Long rail of a vehicle frame, one each side; 80 a year. The right side sees the same places turned end for end. Datum: outer face, mid-length, axle height; x forward, z up, mm.

- Axle bearings: x = ±331.5, ±994.5; 35 mm shaft, two M10 bolts 116.5 apart along x; 3.8 kN each.
- Through it a key and 16 mm screw heads must reach four screws on a 100 mm circle round each axle.
- Cross tubes pass through: 30 × 60 at x = ±1105 (z = 0) and ±200 (z = 22); 30 × 30 at ±903 (z = 39).
- Chain tensioner bars, 22 mm, rise at x = 822 (z = -12 to 28), 478 (4 to 34), -31 and -694 (-51 to -5). Each hangs on an M10 screw 22 inboard; 3 kN, at -31 up to 5.6.
- Speed sensor M12 × 1: x = 269, z = 36.
- Engine plate and trays rest at z = 90; hull floor at z = -93.5.

Nearly every demand is a hole in a flat web, so the rail is laser-cut from 5 mm S235. One bend adds a 40 mm flange, which carries the trays and the tensioner screws. It is 2,270 mm long and 180 high, and clears the hull's floor by 3.5 mm.

The bar slots, screw holes and sensor holes are repeated at the mirrored x. That costs a few seconds of cutting, and one part then serves both sides when it is turned end for end.

Each axle has a 44 mm hole, two 11 mm bolt holes and four 20 mm holes for the key. The tube openings have 0.2 mm of play all round, so the tubes locate the rails for welding. Two slots of 120 by 80 mm lie at x = ±560.

The flange is the weakest place. 3 kN, 19.5 mm from the web's middle, on about 55 mm of flange, gives 255 MPa. Its skin yields, while the full section holds about 4 kN. At x = -31 it relies on help from the tray above, which must be tested.

The part in CadQuery (millimetres):

```python
"""Inner rail."""

import math
import cadquery as cq

CLEAR = {3: 3.4, 4: 4.5, 5: 5.5, 6: 6.6, 8: 9, 10: 11, 12: 13, 16: 16.5}  # clearance holes, ISO 273


def polar(radius, angle, centre=(0, 0)):
    return centre[0] + radius * math.cos(math.radians(angle)), centre[1] + radius * math.sin(math.radians(angle))


def circle_of(count, radius, start=0):
    return [polar(radius, start + 360 * k / count) for k in range(count)]


AXLE_PITCH = 663
AXLE_Z = 315
AXLE_XS = [k * AXLE_PITCH for k in (1.5, 0.5, -0.5, -1.5)]
INNER_T = 5
FRAME_HALF_LENGTH = 1135
FRAME_HOLE = 44
INNER_Y, INNER_LOW, INNER_TOP, INNER_FLANGE = 220, 225, 405, 40
TUBE = 30
TUBE_R = 4
CROSS_H = 60
CROSS_XS = (1105, 200, -200, -1105)
CROSS_RAISED, CROSS_TIE_XS, CROSS_TIE_RAISED = dict.fromkeys(CROSS_XS[1:3], 22), (903, -903), 39  # over the chains' lower runs, when these are taken up
INNER_WINDOWS = (-560, 560)
DRIVER_HOLE = 20
FLANGE_BOLTS = circle_of(2, 116.5 / 2)
OUTER_BOLTS = circle_of(4, 50, 45)
SLIPPER_BAR_D = 22
SLIPPER_BAR_PLAY = 0.5
JACK_YS = (198, 381)
JACK_D = 10
TENSIONERS = [(822, 303, 40), (478, 319, 30), (-31, 264, 46), (-694, 264, 46)]  # x, z and travel, for each chain from the front
(SENSOR_X, SENSOR_Z), SENSOR_THREAD = polar(72, 150, (AXLE_XS[1], AXLE_Z)), 12


def frame_rail(t, low, top, flange, windows, window_size, holes, jack):
    """An angle, with the web's outer face at y = 0 and the flange turned inward; the axles lie at z = 0. Turned end for end it serves the other side."""
    low, top = low - AXLE_Z, top - AXLE_Z
    rail = (
        cq.Workplane("YZ")
        .moveTo(0, low)
        .lineTo(0, top - 2 * t)
        .tangentArcPoint((-2 * t, top), relative=False)
        .lineTo(-flange, top)
        .lineTo(-flange, top - t)
        .lineTo(-2 * t, top - t)
        .tangentArcPoint((-t, top - 2 * t), relative=False)
        .lineTo(-t, low)
        .close()
        .extrude(FRAME_HALF_LENGTH, both=True)
    )
    rail = rail.cut(cq.Workplane("XZ").pushPoints([(x, 0) for x in AXLE_XS]).circle(FRAME_HOLE / 2).extrude(t))
    for points, d in holes:
        rail = rail.cut(
            cq.Workplane("XZ").pushPoints([(x + px, pz) for x in AXLE_XS for px, pz in points]).circle(d / 2).extrude(t)
        )
    rail = rail.cut(cq.Workplane("XZ").pushPoints([(x, 0) for x in windows]).slot2D(*window_size).extrude(t))
    slot_width = SLIPPER_BAR_D + SLIPPER_BAR_PLAY
    for x, z, travel in TENSIONERS:
        rail = rail.cut(
            cq.Workplane("XZ")
            .pushPoints([(hand * x, z + (travel - 2) / 2 - AXLE_Z) for hand in (-1, 1)])
            .slot2D(travel + 2 + slot_width, slot_width, 90)
            .extrude(t)
        )
    return rail.cut(
        cq.Workplane("XY", origin=(0, 0, top))
        .pushPoints([(hand * x, jack) for x, _, _ in TENSIONERS for hand in (-1, 1)])
        .circle(CLEAR[JACK_D] / 2)
        .extrude(-t)
    )


def tube_holes(points, width, height):
    profile = cq.Sketch().rect(width, height).vertices().fillet(TUBE_R)
    return cq.Workplane("XZ").pushPoints(points).placeSketch(profile).extrude(INNER_T)


holes = [(FLANGE_BOLTS, CLEAR[10]), (OUTER_BOLTS, DRIVER_HOLE)]
rail = frame_rail(INNER_T, INNER_LOW, INNER_TOP, INNER_FLANGE, INNER_WINDOWS, (120, 80), holes, JACK_YS[0] - INNER_Y)
rail = rail.cut(tube_holes([(x, CROSS_RAISED.get(x, 0)) for x in CROSS_XS], TUBE + 0.4, CROSS_H + 0.4))
rail = rail.cut(tube_holes([(x, CROSS_TIE_RAISED) for x in CROSS_TIE_XS], TUBE + 0.4, TUBE + 0.4))
rail = rail.cut(
    cq.Workplane("XZ")
    .pushPoints([(hand * SENSOR_X, SENSOR_Z - AXLE_Z) for hand in (-1, 1)])
    .circle(SENSOR_THREAD / 2)
    .extrude(INNER_T)
)

result = rail
```
